- Work surface of a gantry, and the base that keeps its two side axes parallel. 100 a year.
- Datum: near front corner; x to the rear, y across. The cabinet below is 800 x 710 mm, with flanges 45 mm wide at the sides and 30 mm front and rear.
- Cabinet threads: M8, 25 mm in from each corner. The axes lie over the rear two.
- Axes centred on y = 55 and 655, each with M5 screws at x = 186, 386, 586 and 786, 16 mm either side; 4 mm dowels at x = 222 and 762, 31.5 mm nearer than the centre; a 10 mm cable socket passing down at x = 294.
- Fixtures: M5 at 40 mm, x 80 to 440, y 135 to 575; also x 550 and 670 with y 235 and 355.
- Lamp arm: M5 at (765, 333), (765, 367), (791, 350). Earth: M5 at (340, 70), for a lug screwed on from below with a 10 mm toothed washer, on bare metal.
- 500 N anywhere.

Flatness matters most, because both axes copy this surface. I buy 6061 precision plate already flat and 10 mm thick, so neither face needs machining. It is trimmed to 800 x 710 mm and drilled on the router, tapped, and anodised. Anodising insulates, so the earth thread is plugged first and a 15 mm circle round it on the underside is masked, which leaves bare metal for the earth lug.

Ten millimetres gives an M5 screw two diameters of thread. Supported only round its rim, the plate sags about 0.4 mm under 500 N at the centre. I accept that, since fixtures are set up under load.

The dowel and screw holes of both axes are cut in one set-up, so the axes' parallelism doesn't depend on clamping the plate twice. The dowel holes are blind, 6 mm deep, so a dowel can't drop through.

The corner screws sit in counterbores 5 mm deep. An M8 button head is 4.4 mm high and stays below the surface, which it must where the axes cover it. The cable holes are 12 mm, 1 mm clear all round the sockets.

The model, in build123d:

```python
"""Work plate. Precision plate, which is sold flat and to thickness."""

from dataclasses import dataclass
from build123d import *

PX = (1, 0, 0)
PZ = (0, 0, 1)
SUNK = (Align.CENTER, Align.CENTER, Align.MAX)
PITCH = {3: 0.5, 4: 0.7, 5: 0.8, 6: 1.0, 8: 1.25, 12: 1.75}
TAP_DRILL = {3: 2.5, 4: 3.3, 5: 4.2, 6: 5.0, 8: 6.8, 12: 10.2}
CLEARANCE = {3: 3.4, 4: 4.5, 5: 5.5, 6: 6.6, 8: 9.0, 12: 14.0}
COUNTERBORE = {3: 6.0, 4: 7.6, 5: 9.5, 8: 15.0}
COUNTERSINK = 2.24  # head of ISO 10642, in diameters
REAM_STOCK, REAM_RUNOUT, DOWEL_SEAT = 0.2, 1.0, 6
DOWEL_PLAY, DOWEL_FLOAT = 0.04, 1  # of a dowel in a slot: across it, and each way along it


@dataclass
class Holes:
    """Like holes that open toward `way` at the points `at`. Size is the thread, the dowel, or the diameter of plain holes."""
    kind: str  # plain, clear, counterbored, countersunk, tapped, reamed or slotted
    size: float
    way: tuple
    at: list
    depth: float
    seat: float = 0  # depth of the counterbore
    blind: bool = False
    along: tuple = None  # the direction of a slot

    @property
    def drill_depth(self):
        return self.depth + self.blind * (REAM_RUNOUT if self.kind == "reamed" else 2 * PITCH[self.size])


def grid(xs, ys, zs):
    """Every combination of the given coordinates."""
    many = lambda v: v if isinstance(v, (list, tuple, range)) else [v]
    return [(x, y, z) for x in many(xs) for y in many(ys) for z in many(zs)]


def pair(half, middle=0):
    return [middle - half, middle + half]


def frame(origin, x_dir=PX, z_dir=PZ):
    return Location(Plane(origin, x_dir, z_dir))


def point(place, p):
    return tuple(round(v, 4) for v in (place * Pos(p)).position)


def direction(place, way):
    return tuple(round(v, 6) for v in (place * Pos(way)).position - place.position)


TABLE_L, TABLE_W, TABLE_T = 800, 710, 10
TABLE_Z = 750
CABINET_TOP = TABLE_Z - TABLE_T
CORNER = 25
CORNER_X, CORNER_Y = (CORNER, TABLE_L - CORNER), (CORNER, TABLE_W - CORNER)
PLATE_EARTH_AT = (340, 70, 0)
GRID_PITCH = 40
GRID_X = [80 + GRID_PITCH * i for i in range(10)]
GRID_Y = [TABLE_W / 2 + GRID_PITCH * (i - 5.5) for i in range(12)]
FIXTURE_X, FIXTURE_Y = (550, 670), (TABLE_W / 2 - 120, TABLE_W / 2)
ARM_AT = (740, 350, TABLE_Z)
ARM_T = 8
ARM_SCREW_X, ARM_SCREW_Y = (25, 51), pair(17)
HALF = 55
FLOOR_T = 6
PAD_Z = 10
RAIL_Y = 31.5
RAIL_PITCH = 60
RAIL_END = 20
RAIL_SETBACK = 18
FLAG_L = 90
NUT_FLANGE_T = 10
DRIVE_BOSS = 19
SENSOR_Y = 5
SENSOR_OVERRUN = 3
HOME_OFFSET = 30
SPLITTER_OFFSET = 80
LEAD_HOLE = 12
MOUNT_Y, BASE_DOWEL_Y = pair(16), -RAIL_Y


@dataclass
class Servo:
    """A servo's standard face, and the housing and coupling that go with it."""
    flange: int
    pilot: int
    pcd: int
    thread: int
    shaft: int
    length: int
    flange_t: int
    housing: int
    housing_l: int
    housing_bore: int
    coupling: int
    magnets: int


SERVO_60 = Servo(60, 50, 70, 5, 14, 91, 8, 64, 47, 44, 34, 30)  # standard 60 mm servo face


@dataclass
class Axle:
    """One of the three axes. `carriage` is the place of the carriage's nut end; `sense` is -1 where the joint counts against the module's x."""
    name: str
    length: int
    carriage: int
    stroke: tuple
    sense: int
    lead: int
    servo: Servo
    mounts: tuple
    dowels: tuple = ()

    @property
    def rail_holes(self):
        last = self.length - RAIL_SETBACK - RAIL_END
        return sorted(range(last, DRIVE_BOSS + RAIL_END, -RAIL_PITCH))

    @property
    def sensors(self):
        """Drive-end limit, home and idle-end limit: x, y and the way that each one's lead points.
        The nut's flange and the flag behind it make one target, 100 long, which stays over a limit until the carriage is on its bumpers."""
        near, far = sorted(self.carriage + self.sense * s for s in self.stroke)
        first = near - NUT_FLANGE_T - SENSOR_OVERRUN
        return [(first, SENSOR_Y, 1), (first + HOME_OFFSET, -SENSOR_Y, 1), (far + FLAG_L + SENSOR_OVERRUN, SENSOR_Y, -1)]

    @property
    def splitter(self):
        return self.sensors[0][0] + SPLITTER_OFFSET


Y_START, Y_MIDDLES = 146, (HALF, TABLE_W - HALF)
Y_AXIS = Axle("Y", 684, 506, (-425, 25), 1, 10, SERVO_60, (40, 240, 440, 640), (76, 616))
Y_FRAMES = [frame((Y_START, y, TABLE_Z)) for y in Y_MIDDLES]


def behind(holes, place, own, kind, depth, gap=0, blind=False):
    """The holes that lie behind those of a piece at `place`, in the coordinates of the piece at `own`."""
    across = own.inverse() * place
    at = [point(across, Vector(p) - Vector(holes.way) * (holes.depth + gap)) for p in holes.at]
    return Holes(kind, holes.size, direction(across, holes.way), at, depth, blind=blind)


HERE = Location()


def mount_screws(axle):
    return Holes("clear", 5, PZ, grid(axle.mounts, MOUNT_Y, FLOOR_T), FLOOR_T)


def base_dowels(axle):
    """Through a rail's pad, cut with the rail seats. They set the module's direction on what carries it"""
    return Holes("reamed", 4, PZ, grid(axle.dowels, BASE_DOWEL_Y, PAD_Z), PAD_Z)


def dowel_seats(holes, place=HERE, own=HERE):
    """The blind holes that hold the dowels for a piece at `place`."""
    return behind(holes, place, own, "reamed", DOWEL_SEAT, blind=True)


ARM_SCREWS = Holes("counterbored", 5, PZ, [*grid(ARM_SCREW_X[0], ARM_SCREW_Y, ARM_T), (ARM_SCREW_X[1], 0, ARM_T)], ARM_T, 5.5)
TABLE_FRAME = Pos(0, 0, CABINET_TOP)
TABLE_SCREWS = Holes("counterbored", 8, PZ, grid(CORNER_X, CORNER_Y, TABLE_T), TABLE_T, 5)
TABLE_GRID = Holes("tapped", 5, PZ, grid(GRID_X, GRID_Y, TABLE_T), TABLE_T)
TABLE_DOWELS = [dowel_seats(base_dowels(Y_AXIS), place, TABLE_FRAME) for place in Y_FRAMES]
TABLE_LEAD_HOLES = Holes("plain", LEAD_HOLE, PZ, grid(Y_START + Y_AXIS.splitter, Y_MIDDLES, TABLE_T), TABLE_T)
TABLE_HOLES = [TABLE_SCREWS, TABLE_LEAD_HOLES, *TABLE_DOWELS, Holes("tapped", 5, PZ, [*grid(FIXTURE_X, FIXTURE_Y, TABLE_T), (*PLATE_EARTH_AT[:2], TABLE_T)], TABLE_T),
               behind(ARM_SCREWS, Pos(ARM_AT), TABLE_FRAME, "tapped", TABLE_T),
               *(behind(mount_screws(Y_AXIS), place, TABLE_FRAME, "tapped", TABLE_T) for place in Y_FRAMES)]


def facing(at, way):
    return Location(Plane(at, z_dir=way))


def dowel_slot(g):
    with BuildSketch(*(Plane(p, g.along, g.way) for p in g.at)) as slot:
        SlotCenterToCenter(2 * DOWEL_FLOAT, g.size + DOWEL_PLAY)
    return slot.sketch


def drill(*groups):
    """Cuts groups of holes into the part that is being built."""
    for g in groups:
        if g.kind == "slotted":
            extrude(dowel_slot(g), g.depth, dir=-Vector(g.way), mode=Mode.SUBTRACT)
            continue
        with Locations(*(facing(p, g.way) for p in g.at)):
            d = g.size if g.kind in ("plain", "tapped", "reamed") else CLEARANCE[g.size]
            Cylinder(d / 2, g.depth, align=SUNK, mode=Mode.SUBTRACT)
            if g.blind:
                core = TAP_DRILL[g.size] if g.kind == "tapped" else g.size - REAM_STOCK
                Cylinder(core / 2, g.drill_depth, align=SUNK, mode=Mode.SUBTRACT)
            if g.kind == "counterbored":
                Cylinder(COUNTERBORE[g.size] / 2, g.seat, align=SUNK, mode=Mode.SUBTRACT)
            if g.kind == "countersunk":
                head = COUNTERSINK * g.size
                Cone(d / 2, head / 2, (head - d) / 2, align=SUNK, mode=Mode.SUBTRACT)


def block(xs, ys, zs, mode=Mode.ADD):
    """A box between the given coordinates."""
    with Locations((min(xs), min(ys), min(zs))):
        Box(*(max(v) - min(v) for v in (xs, ys, zs)), align=Align.MIN, mode=mode)


xs = (0, TABLE_L)
ys = (0, TABLE_W)
zs = (0, TABLE_T)
holes = [TABLE_GRID, *TABLE_HOLES]

with BuildPart() as plate:
    block(xs, ys, zs)
    drill(*holes)

result = plate.part
```
